- The touch-sensing front of a delivery robot's base; it also carries a light.
- Coordinates: x from the centre plane, y from the axle (front negative), z from the floor, at rest.
- It swings 2.5° rearwards about a level axis at y −214, z 220.
- Two steel arms with M4 screws meet its back at y −232: x ±126.5, z 116 and 160. Two M4-threaded guide screws: x ±95, z 158.
- Switch plungers, 5 mm travel, touch it at y −232: x ±70, z 153.
- Light board seat: y −236, screws at x ±25 and ±140, z 142.5. Light pane: 336 × 10, z 130.
- End stop: chassis plate edge at y −231, z 100 to 106.
- Fixed shells: 420 wide, front y −245, R58 corners, from z 28; seam at z 82; they start behind about y −195 and above z 176.
- Worst push: 390 N from the drive.
- Yearly need: 1,500.

A touch can come at a corner, so one moulding wraps the whole front and both corners. ABS with a 3 mm wall, drawn to the front, forms the skin and every mounting point behind it in one shot.

The switches must not carry the 390 N. At 2.5 degrees their contact points, 67 mm below the pivot, move 67 × sin 2.5° = 2.9 mm of the 5 available. Six ribs then meet the chassis plate's edge. A push at the bumper's foot has about 1.6 times their lever, so each takes about 100 N if they share evenly. Their ends are cut to the pressed-in angle, so they land flat.

Arms and guide screws come off for service, so their 9 mm bosses have 5 mm bores for threaded metal inserts. The light board's smaller bosses take tapping screws. A groove carries the neighbouring shells' seam across the front.

The model, in FreeCAD:

```python
"""Bumper."""

import math
import FreeCAD as App
import Part
from FreeCAD import Vector

SIDES = (-1, 1)  # left, right
WALL = 3
RIB = 1.6
DRAFT, LOW_DRAFT, SHUT_OFF = 1, 0.6, 3
SEAM = 1
BOSS_D = 6.5
PILOT_D = 2.3
BASE_W = 420
BASE_D = 490
BASE_R = 58
SKIRT_Z, BASE_Z, BUMPER_TOP, BASE_TOP = 28, 82, 176, 245
SKIRT_EDGE = 9
BUMPER_END, BUMPER_LIP, BUMPER_SEAM = -195, 5, 1.5
BUMPER_OUT, BUMPER_SWING = 3.5, 2.5  # degrees: its foot leads the fixed shell by 12 at rest and by 4 on its stops
LIGHT_W, LIGHT_H, LIGHT_Z = 336, 10, 130
PLATE_D = 462
BUMPER_PIVOT_Y = -214
BUMPER_PIVOT_Z = 220
LEVER_X = 112
LEVER_HOLE = 14.5
LEVER_SCREW_ZS = (116, 160)
BUMPER_PINS = [(s * 95, 158) for s in SIDES]
BUMPER_BOSS_Y = -232
BUMPER_SWITCHES = [(s * 70, 153) for s in SIDES]
BUMPER_RIB_XS = [s * x for x in (20, 60, 100) for s in SIDES]
BUMPER_RIB_H = 74
LIGHT_BOARD_Y = -236
LIGHT_BOARD_Z = 135
LIGHT_SCREW_XS, LIGHT_SCREW_UP = (-140, -25, 25, 140), 7.5


def tan(degrees):
    return math.tan(math.radians(degrees))


def slot(y, length, w, z, depth):
    """A level slot through the upright plane at y, running to the front."""
    x, r = (length - w) / 2, w / 2
    low_left, low_right = Vector(-x, y, z - r), Vector(x, y, z - r)
    high_left, high_right = Vector(-x, y, z + r), Vector(x, y, z + r)
    wire = Part.Wire([
        Part.LineSegment(low_left, low_right).toShape(),
        Part.Arc(low_right, Vector(x + r, y, z), high_right).toShape(),
        Part.LineSegment(high_right, high_left).toShape(),
        Part.Arc(high_left, Vector(-x - r, y, z), low_left).toShape(),
    ])
    return Part.Face(wire).extrude(Vector(0, -depth, 0))


def drafted(x, y, w, h, length, angle=LOW_DRAFT):
    """An upright rectangle at y extruded to the front so that it narrows by the draft angle; a negative length runs behind its plane."""
    u, v, n = w / 2, h / 2, abs(length) * tan(angle)
    block = Part.makeWedge(-u, 0, -v, n - v, n - u, u, abs(length), v, v - n, u - n)
    if length > 0:
        block = block.rotated(Vector(0, 0, 0), Vector(0, 0, 1), 180)
    return block.translated(Vector(x, y, 0))


def cones(y, d, length, at, angle=LOW_DRAFT):
    """Bosses or wells of diameter d at y, widening toward their root in front."""
    return [Part.makeCone(d / 2, d / 2 + length * tan(angle), length, Vector(x, y, z), Vector(0, -1, 0)) for x, z in at]


def swung(shape, angle):
    """Turns about the bumper's pivot, its foot going forward. Origin at BASE_Z."""
    pivot = Vector(0, BUMPER_PIVOT_Y, BUMPER_PIVOT_Z - BASE_Z)
    turn = App.Placement(Vector(0, 0, 0), App.Rotation(Vector(1, 0, 0), -angle), pivot)
    return shape.transformed(turn.toMatrix())


def bumper_form(inset):
    """Belt and skirt in one, with their seam as a groove, back to the centres of the front corners. Origin at BASE_Z."""
    x, y = BASE_W / 2 - BASE_R, BASE_R - BASE_D / 2
    r = BASE_R - inset
    top, foot = BASE_TOP - BASE_Z, SKIRT_Z + inset - BASE_Z
    groove = SEAM / 2 * tan(10 if inset else 55)
    foot_r = r + (foot + SEAM) * tan(DRAFT)

    def at(out, z):
        return Vector(x, y - out, z)

    # the skirt's rounded lower edge, tangent to its floor and its drafted wall
    edge = SKIRT_EDGE - inset
    run = edge * tan(45 - DRAFT / 2)
    bend = edge / math.hypot(run, edge)
    start = at(foot_r - run, foot)
    middle = at(foot_r - run + run * bend, foot + edge - edge * bend)
    end = at(foot_r + run * math.sin(math.radians(DRAFT)), foot + run * math.cos(math.radians(DRAFT)))

    lines = Part.makePolygon([
        end,
        at(r, -SEAM),
        at(r - groove, -SEAM / 2),
        at(r, 0),
        at(r - top * tan(DRAFT), top),
        at(0, top),
        at(0, foot),
        start,
    ])
    profile = Part.Face(Part.Wire(lines.Edges + [Part.Arc(start, middle, end).toShape()]))
    straight = profile.extrude(Vector(-2 * x, 0, 0))
    right = profile.revolve(Vector(x, y, 0), Vector(0, 0, 1), 90)
    left = right.mirror(Vector(0, 0, 0), Vector(1, 0, 0))
    return swung(straight.fuse([right, left]).removeSplitter(), BUMPER_OUT)


def bumper_clearing():
    """What lies behind the bumper's ends, which leave a seam when it is pressed home, and inside its lower lip. Origin at BASE_Z."""
    foot, waist, top = shifted(bumper_edge(10), -SEAM)
    corners = [foot, waist, top, (BASE_D, top[1]), (BASE_D, foot[1]), foot]
    side = Part.Face(Part.makePolygon([Vector(-BASE_W, y, z) for y, z in corners]))
    behind = side.extrude(Vector(2 * BASE_W, 0, 0))

    w, d = BASE_W - 2 * BUMPER_LIP, BASE_D - 2 * BUMPER_LIP
    opening = Part.makeBox(w, d, 4 * SKIRT_EDGE, Vector(-w / 2, -d / 2, SKIRT_Z - BASE_Z - 2 * SKIRT_EDGE))
    uprights = [e for e in opening.Edges if e.BoundBox.ZLength > 2 * SKIRT_EDGE]
    opening = opening.makeFillet(BASE_R - BUMPER_LIP, uprights)
    return [swung(behind, BUMPER_SWING), swung(opening, BUMPER_OUT)]


def bumper_edge(over=0):
    """The line on which skirt and base shell end, from the side; over carries it on above. Origin at BASE_Z."""
    top, low = BUMPER_TOP - BASE_Z, SKIRT_Z - BASE_Z - 5
    waist = BUMPER_END + top * tan(SHUT_OFF)
    return [(waist + low * tan(SHUT_OFF), low), (waist, -SEAM / 2), (BUMPER_END - over * tan(SHUT_OFF), top + over)]


def lever_screws():
    return [(s * (LEVER_X + LEVER_HOLE), z) for s in SIDES for z in LEVER_SCREW_ZS]


def shifted(points, x=0, y=0):
    return [(u + x, v + y) for u, v in points]


high, front = BUMPER_TOP - BASE_Z - BUMPER_SEAM, -BASE_D / 2 - 10
inserts, pads = (shifted(points, y=-BASE_Z) for points in (BUMPER_PINS + lever_screws(), BUMPER_SWITCHES))
board = [(x, LIGHT_BOARD_Z + LIGHT_SCREW_UP - BASE_Z) for x in LIGHT_SCREW_XS]

plate = Part.makeBox(2 * BASE_W, BASE_D, 2 * BASE_W, Vector(-BASE_W, -PLATE_D / 2, -BASE_W))
plate = swung(plate, BUMPER_SWING)
inside = []
for x in BUMPER_RIB_XS:
    rib = drafted(x, front, RIB + 0.4, BUMPER_RIB_H, front + PLATE_D / 2)
    inside.append(rib.cut(plate))  # the ribs meet the bottom plate before the switches bottom
inside += cones(BUMPER_BOSS_Y, 4, BUMPER_BOSS_Y - front, pads)  # pegs that press the switches
for y, d, bore, points in ((BUMPER_BOSS_Y, 9, 5, inserts), (LIGHT_BOARD_Y, BOSS_D, PILOT_D, board)):
    bosses = cones(y, d, y - front, points)
    bores = cones(y, bore, y - front, points, -LOW_DRAFT)
    inside += [boss.cut(hole) for boss, hole in zip(bosses, bores)]
within = bumper_form(WALL - 1)
inside = [solid for shape in inside for solid in shape.common(within).Solids]

bumper = bumper_form(0).cut(bumper_form(WALL))
for clearing in bumper_clearing():
    bumper = bumper.cut(clearing)
bumper = bumper.common(drafted(0, BUMPER_END, 2 * BASE_W, 2 * high, 2 * BASE_R))
bumper = bumper.cut(slot(BUMPER_END, LIGHT_W, LIGHT_H, LIGHT_Z - BASE_Z, 2 * BASE_R))
bumper = bumper.fuse(inside).removeSplitter()

result = bumper
Part.show(result)
```
